This part is the non-return door of a pool robot's dirt chamber. Water at 48 l/min comes up through a slot and must push it open by some 40 degrees. When the pump stops, it has to fall shut and keep sand and leaves in.

Datum is the centre of the slot, on its flat seat. The slot is 12 mm along the travel and 80 mm across, with a land 3 mm wide in front and behind. Three bosses stand 18 mm behind the centre, at 0 and ±34 mm across. They are 6.1 mm in diameter and rise 0.85 mm above the seat. A rib 1.5 mm wide runs through them across the travel, level with the seat, and bears the sheet under the strip. A stiff strip 10 mm wide, centred over them, is screwed down onto their tops. Legs of another part pass 46 mm either side of the centre.

Chlorinated water, 10 to 35 °C. One per robot, 50,000 a year.

A flexible sheet can be door, hinge and seal in one, with no pin for sand to jam. I use 1 mm silicone, which stays soft in chlorinated water. The shape is flat, so a steel-rule die cuts it from sheet.

It measures 34 × 88 mm. That covers the slot by 3.5 mm in front and 4 mm at each end, and still passes between the neighbour's legs. Three 6.3 mm holes drop over the bosses. The bosses stop the strip at 0.85 mm, so the sheet is squeezed by 15% and no more, however hard the screws are driven.

The flow reaches 0.83 m/s in the slot. Its pressure of about 340 Pa on 960 mm² gives 0.33 N, or 4 N mm about the strip's edge. The sheet bends mostly in the 7 mm between strip and slot. For 40 degrees, silicone of 50 Shore A (about 2.5 MPa) takes 2.5 × 7.3 mm⁴ × 0.7 / 7 = 1.8 N mm there, less than half of what the flow gives, so it opens and springs back. The corners are rounded by 3 mm.

The model, in OpenSCAD:

```openscad
// Inlet flap. The origin lies on the seat, 51.5 mm behind the slot's centre; -X is forward and Z is up.

$fn = 96;

FLAP_T = 1;
FLAP_X = [-61, -27];
FLAP_HALF = 44;
FLAP_BOSS_D = 6.6;
FLAP_SCREWS = [for (y = [-34, 0, 34]) [-33.5, y]];

eps = 0.01;

// A rectangle with corners rounded by r.
module rectangle(u0, u1, v0, v1, r) {
    translate([u0 + r, v0 + r])
        offset(r = r)
            square([u1 - u0 - 2 * r, v1 - v0 - 2 * r]);
}

module holes(spots, d, z0, z1) {
    for (p = spots)
        translate([p[0], p[1], z0 - eps])
            cylinder(d = d, h = z1 - z0 + 2 * eps);
}

difference() {
    linear_extrude(FLAP_T)
        rectangle(FLAP_X[0], FLAP_X[1], -FLAP_HALF, FLAP_HALF, 3);
    holes(FLAP_SCREWS, FLAP_BOSS_D - 0.3, 0, FLAP_T);
}
```
